Right half of the gear case in a push-along toy. Datum: the joint plane at the toy's middle; (x, up) from midway between the axles, in mm.
- Axles, 2 mm, at (±22.5, 0). Each wheel, 30.25 out on a hub that starts 20.4 out, pushes up with up to 35 N; the body presses down 8.8 above the axles, about 16 out.
- Fixed pins, 1.5 mm, reaching 7 out, at (±9.94, 1.21), (0, 5.39) and (-7.81, 13.76).
- A flywheel shaft with a 1.2 mm journal, reaching 7 out, at (-20.26, 14.63). The flywheel is 16 across and reaches 4.3 out.
- Axle gears, 13 across, and the gears on the first three pins reach 4.85 out. The last pin's gear, 20.6 across, lies in the other half and starts 0.15 past the joint.
- Two leg levers turn at (±6.5, 0), from 8.5 to 20.85 out, and must be kept on. Their bores taper, from 4.15 mm at the outer end to 4.37 mm at the inner.
- The chassis, a tray underneath, takes the axle sleeves in 4.6 mm slots that are open upward. Its top rear corner is cut off from (-22, 8.8) to (-26.8, 4), between side walls 18.9 out; this part closes it.
- Hair stays out. 200,000 a year.

One ABS moulding does the work of housing, bearings and leg pivots. Its 0.9 mm wall follows the gears like a belt.

Each axle runs in a sleeve that reaches 19.6 mm out. Only the last 2.5 mm bears, at 2.15 mm bore; the rest is relieved, so the support sits as near the wheel as it can. A 1.2 mm web stands on the sleeve up to the body and ends 16.5 mm out, so the 35 N has a lever of only about 2 mm.

The pins sit in blind 1.52 mm holes and the journal in a blind 1.3 mm one, which leaves hair no way in there. Bosses meet the gears with 0.2 mm of float; the one for the last pin comes up almost to the joint.

The levers turn on 4 mm posts, thickened to 5.6 mm at the root and cored for a retaining screw. Two 1.5 mm dowels line up the other half, and two screws pass through ears.

The part in CadQuery (millimetres):

```python
"""Case right."""

import cadquery as cq
from math import acos, atan2, cos, dist, radians, sin, sqrt, tan

DRAFT = 0.7
WHEELBASE = 45
AXLE_X = WHEELBASE / 2
TYRE_D = 26
AXLE_Z = TYRE_D / 2
AXLE_GEAR = (0.8, 14, 0.2, 13)
COMPOUND_WHEEL = (0.5, 39, 0, 20.6)
IDLER_REACH, CENTRE_REACH, COMPOUND_REACH, FLYWHEEL_REACH = 12.62, 10.78, 11.45, 12.48  # each from the shaft before it
IDLER_RISE, COMPOUND_RISE, FLYWHEEL_RISE = 5.5, 47, 4  # degrees; the last two lean toward the tail
IDLER_X, IDLER_UP = AXLE_X - IDLER_REACH * cos(radians(IDLER_RISE)), IDLER_REACH * sin(radians(IDLER_RISE))
CENTRE_AT = (0, IDLER_UP + sqrt(CENTRE_REACH ** 2 - IDLER_X ** 2))
COMPOUND_AT = (-COMPOUND_REACH * cos(radians(COMPOUND_RISE)), CENTRE_AT[1] + COMPOUND_REACH * sin(radians(COMPOUND_RISE)))
FLYWHEEL_AT = (COMPOUND_AT[0] - FLYWHEEL_REACH * cos(radians(FLYWHEEL_RISE)), COMPOUND_AT[1] + FLYWHEEL_REACH * sin(radians(FLYWHEEL_RISE)))
AXLES, IDLERS = [(AXLE_X, 0), (-AXLE_X, 0)], [(IDLER_X, IDLER_UP), (-IDLER_X, IDLER_UP)]
PINS = [*IDLERS, CENTRE_AT, COMPOUND_AT]
PIN_L = 14
PIN_SEAT = 1.52
RUNNING_PLAY = 0.1
ROW_Y = -4.85
ROW_FACE = 5
GEAR_FLOAT = 0.2
ROW_END = ROW_Y + ROW_FACE
AXLE_RUNS = 2.15
DISC_D = 16
JOURNAL_D = 1.2
SCREW_L = 6
PILOT_D, CLEAR_D, BOSS_D, SCREW_SEAT = 1.6, 2.2, 4.2, 1.2
CASE_IN, CASE_WALL, CASE_CORNER, TIP_GAP = 5.25, 0.9, 0.5, 0.35
CASE_OUT = CASE_IN + CASE_WALL
CASE_WAIST = ((9.2, 16.4), -4)  # where its back turns up toward the flywheel
SLEEVE_D, SLEEVE_FOOT_D, SLEEVE_END, SLEEVE_RELIEF, BEARING_L = 4.4, 7.6, 19.6, 2.5, 2.5
SLEEVE_WEB_T, SLEEVE_WEB_END, SLEEVE_GUSSET = 1.2, 16.5, 5.5  # the body's rim bears on these webs, close to the wheels
POST_D, POST_CORE, POST_END, POST_ROOT_D, POST_ROOT_END = 4, 2.2, 21, 5.6, 8.35
PIN_BOSS_D = 3.4
END_FLOAT = 0.25
EARS = [((30.5, 5.6), (28, 4)), ((-32.2, 7), (-28.5, 7))]  # the screw, and where its ear leaves the wall
DOWELS, DOWEL_D, DOWEL_L, DOWEL_BOSS_D = [((13.2, 13.2), (12.5, 11.2)), ((-14.5, 25.9), (-14.3, 23.9))], 1.5, 2, 3.5
FENDER = [(-20.5, 21.7), (-22.1, 21.7), (-25.4, 18.4), (-25.4, 16.8), (-21.6, 20.6), (-20.5, 20.6)]  # closes the chassis' rear corner
DECK_Z = 21.8
SIDE_Y = 20
CHASSIS_WALL = 1.1
PIVOT_X = 6.5


def slope(angle):
    return tan(radians(angle))


def grown(outline, by):
    """An anticlockwise outline, moved outward."""
    moved = []
    for a, b, c in zip(outline[-1:] + outline, outline, outline[1:] + outline[:1]):
        u, v = (cq.Vector(b) - cq.Vector(a)).normalized(), (cq.Vector(c) - cq.Vector(b)).normalized()
        step = (u + v) * (by / (1 + u.dot(v)))
        moved.append((b[0] + step.y, b[1] - step.x))
    return moved


def loop(outline, z):
    return cq.Wire.makePolygon([cq.Vector(x, y, z) for x, y in outline], close=True)


def drafted(outline, z0, z1, angle=DRAFT):
    """A block on the outline at z0, which narrows on its way to z1."""
    far = grown(outline, -abs(z1 - z0) * slope(angle))
    return cq.Workplane(obj=cq.Solid.makeLoft([loop(outline, z0), loop(far, z1)], True))


def peg(d, z0, z1, points, angle=DRAFT):
    """Round bosses or core pins of diameter d at z0, which narrow on their way to z1."""
    height = abs(z1 - z0)
    cone = cq.Solid.makeCone(d / 2, d / 2 - height * slope(angle), height, cq.Vector(0, 0, z0), cq.Vector(0, 0, z1 - z0))
    return cq.Workplane().pushPoints(points).eachpoint(lambda loc: cone.moved(loc))


def bore(d, z0, z1, points):
    return cq.Workplane(origin=(0, 0, z0)).pushPoints(points).circle(d / 2).extrude(z1 - z0)


def lead_in(d, z, way, points, size):
    """The chamfer at the mouth of a hole that runs from z that way."""
    return peg(d + 2 * size, z, z + way * (size + 0.05), points, 45)


def strip(xs, y, width):
    return [(xs[0], y - width / 2), (xs[1], y - width / 2), (xs[1], y + width / 2), (xs[0], y + width / 2)]


CASE_ROOM = [(AXLES[0], AXLE_GEAR[3] / 2 + TIP_GAP), CASE_WAIST, (COMPOUND_AT, COMPOUND_WHEEL[3] / 2 + TIP_GAP), (FLYWHEEL_AT, DISC_D / 2 + TIP_GAP), (AXLES[1], AXLE_GEAR[3] / 2 + TIP_GAP)]
HOLE_FLOOR = PIN_L / 2 + END_FLOAT
JOURNAL_RUNS = JOURNAL_D + RUNNING_PLAY


def belt(circles):
    """The outline of a belt that runs anticlockwise round each (centre, radius); a negative radius bends it inward."""
    runs = []
    for (a, ra), (b, rb) in zip(circles, circles[1:] + circles[:1]):
        out = atan2(b[1] - a[1], b[0] - a[0]) - acos((ra - rb) / dist(a, b))
        runs.append([(x + r * cos(out), y + r * sin(out)) for (x, y), r in ((a, ra), (b, rb))])
    outline = cq.Workplane().moveTo(*runs[0][0])
    for (_, end), (after, _) in zip(runs, runs[1:] + runs[:1]):
        outline = outline.lineTo(*end).tangentArcPoint(after, relative=False)
    return outline.close()


def case_block(wall):
    return (
        belt([(at, r + wall) for at, r in CASE_ROOM])
        .extrude(CASE_IN + wall, taper=DRAFT)
        .faces(">Z").edges().fillet(CASE_CORNER + wall)
    )


def ear(at, root, d, height):
    angle = atan2(at[1] - root[1], at[0] - root[0])
    return (
        cq.Workplane()
        .pushPoints([((at[0] + root[0]) / 2, (at[1] + root[1]) / 2)])
        .slot2D(dist(at, root) + d, d, angle / radians(1))
        .extrude(height, taper=DRAFT)
    )


def case_half(ear_height, thrusts):
    """thrusts: the shafts whose gears bear on a boss inside, and the height of each boss' face."""
    web = drafted(
        strip((-SLEEVE_WEB_T / 2, SLEEVE_WEB_T / 2), (DECK_Z - AXLE_Z + SLEEVE_D / 2 - 0.5) / 2, DECK_Z - AXLE_Z - SLEEVE_D / 2 + 0.5),
        SLEEVE_WEB_END, 0, -0.55,
    )
    gusset = (
        cq.Workplane("YZ")
        .polyline([(1.5, SLEEVE_WEB_END), (SLEEVE_GUSSET, SLEEVE_WEB_END), (SLEEVE_D / 2, SLEEVE_END - 0.3), (1.5, SLEEVE_END - 0.3)])
        .close()
        .extrude(SLEEVE_WEB_T / 2, both=True)
    )
    root = CASE_OUT - 0.5
    pivots = [(PIVOT_X, 0), (-PIVOT_X, 0)]

    body = case_block(CASE_WALL)
    for place in EARS:
        body = body.union(ear(*place, BOSS_D + 0.2, ear_height))
    for place in DOWELS:
        body = body.union(ear(*place, DOWEL_BOSS_D, DOWEL_L + 1.3))
    for axle in AXLES:
        body = body.union(web.translate((*axle, 0))).union(gusset.translate((*axle, 0)))
    body = (
        body.cut(case_block(0))
        .union(drafted([(x, z - AXLE_Z) for x, z in FENDER], root, SIDE_Y - CHASSIS_WALL - 0.4, 0.55))
        .union(peg(PIN_BOSS_D + 0.2, root, HOLE_FLOOR + CASE_WALL, PINS, 3))
    )
    for at, face in thrusts:
        body = body.union(peg(PIN_BOSS_D + 0.1, CASE_IN + 0.1, face, [at]))

    body = (
        body.union(peg(SLEEVE_D + 0.25, root, SLEEVE_END, AXLES, 0.55))
        .union(peg(SLEEVE_FOOT_D, root, CASE_OUT + 1.4, AXLES, 40))
        .cut(peg(SLEEVE_RELIEF, CASE_IN - 1, SLEEVE_END - BEARING_L, AXLES, 0.5))
        .cut(bore(AXLE_RUNS, CASE_IN, SLEEVE_END, AXLES))
        .union(peg(POST_ROOT_D, root, POST_ROOT_END, pivots, 3))
        .union(peg(POST_D, POST_END - 0.3, root, pivots, -0.5))
        .union(peg(POST_D, POST_END - 0.3, POST_END, pivots, 30))
        .cut(peg(POST_CORE, CASE_IN, POST_END - SCREW_L - 2, pivots, 0.55))
        .cut(peg(PILOT_D, POST_END, POST_END - SCREW_L - 1, pivots, 0.5))
        .cut(lead_in(PILOT_D, POST_END, -1, pivots, 0.2))
        .cut(bore(PIN_SEAT, CASE_IN - 1, HOLE_FLOOR, PINS))
    )
    for at in PINS:
        face = dict(thrusts).get(at, CASE_IN)
        body = body.cut(lead_in(PIN_SEAT, face, 1, [at], 0.2))
        if face < CASE_IN - 1:
            body = body.cut(peg(PIN_SEAT + 0.1, face, CASE_IN - 1, [at], 0.55))
    return body


screws = [at for at, _ in EARS]
dowels = [at for at, _ in DOWELS]

result = (
    case_half(SCREW_SEAT, [(at, GEAR_FLOAT - ROW_Y) for at in [*AXLES, *IDLERS, CENTRE_AT]] + [(COMPOUND_AT, GEAR_FLOAT - ROW_END)])
    .union(peg(PIN_BOSS_D, CASE_OUT - 0.5, HOLE_FLOOR + CASE_WALL, [FLYWHEEL_AT], 3))
    .cut(bore(JOURNAL_RUNS, CASE_IN, HOLE_FLOOR, [FLYWHEEL_AT]))
    .cut(lead_in(JOURNAL_RUNS, CASE_IN, 1, [FLYWHEEL_AT], 0.2))
    .cut(bore(CLEAR_D, 0, SCREW_SEAT, screws))
    .union(bore(DOWEL_D, 0.3 - DOWEL_L, 0, dowels))
    .union(peg(DOWEL_D, 0.3 - DOWEL_L, -DOWEL_L, dowels, 30))
)
```
